A sloping chain drive on the outside of a field machine needs a cover plate to keep hands and stalks out.

Datum is the lower shaft. The guard's centre line rises from it at 48 degrees. With the chain on, the lower sprocket sweeps a radius of 44.5 mm. The upper one sweeps 40.5 mm; its centre lies between 354 and 365 mm up the line, depending on chain wear, and anywhere from 6.5 mm above the line to 5.4 mm below it, measured square to the line.

Two pillars with M6 threads stand on the centre line at 70 and 224 mm. Their ends carry your plate, about 3 mm outside the shaft ends. A rim of 1 mm strip, made to your outline, will be welded behind the edge.

It meets mud, rain and the odd knock. The plate comes off for chain work. 80 a year.

The plate carries no drive load, so it can be thin: 1 mm DC01, laser-cut flat. The welded rim stiffens its edge, and both can be the same gauge.

The outline is two arcs joined by tangents, which a strip can follow without a sharp corner. The lower arc has a 57 mm radius about a point 5 mm below the shaft; the upper has 50 mm about a point at 378 mm.

The tight place is beside the upper sprocket. There the inside of the rim is about 49.4 mm from the centre line, and the chain reaches 40.5 + 6.5 = 47 mm, which leaves 2.4 mm. Past the top, with a worn chain, about 21 mm remains.

Two 6.6 mm holes on the centre line take the M6 screws, so the whole cover comes off with one key.

CAD program (CadQuery, mm):

```python
"""Guard face. The machine's y and z are drawn as x and y: the lower shaft, here called the sprocket shaft, lies at x = -655, y = 160, not at the origin."""

import math
import cadquery as cq

AXLE_Z = 160
SPROCKET_Y = -655
GUARD_SLOPE = 48
GUARD_T = 1
GUARD_ENDS, GUARD_SCREWS = ((-5, 57), (378, 50)), (70, 224)  # along the slope from the sprocket shaft; radius

CLEAR = {3: 3.4, 4: 4.5, 5: 5.5, 6: 6.6, 8: 9, 10: 11}  # ISO 273 medium


def on_rim(wheel, angle):
    """The point of an end's rim at an angle from the slope."""
    s, r = wheel
    return s + r * math.cos(angle), r * math.sin(angle)


low, high = GUARD_ENDS
tangent = math.acos((low[1] - high[1]) / (high[0] - low[0]))  # where the straight sides meet the rims

result = (
    cq.Workplane("XY", origin=(SPROCKET_Y, AXLE_Z, 0))
    .transformed(rotate=(0, 0, GUARD_SLOPE))
    .moveTo(*on_rim(low, -tangent))
    .lineTo(*on_rim(high, -tangent))
    .threePointArc(on_rim(high, 0), on_rim(high, tangent))
    .lineTo(*on_rim(low, tangent))
    .threePointArc(on_rim(low, math.pi), on_rim(low, -tangent))
    .close()
    .pushPoints([(s, 0) for s in GUARD_SCREWS])
    .circle(CLEAR[6] / 2)
    .extrude(GUARD_T / 2, both=True)
)
```
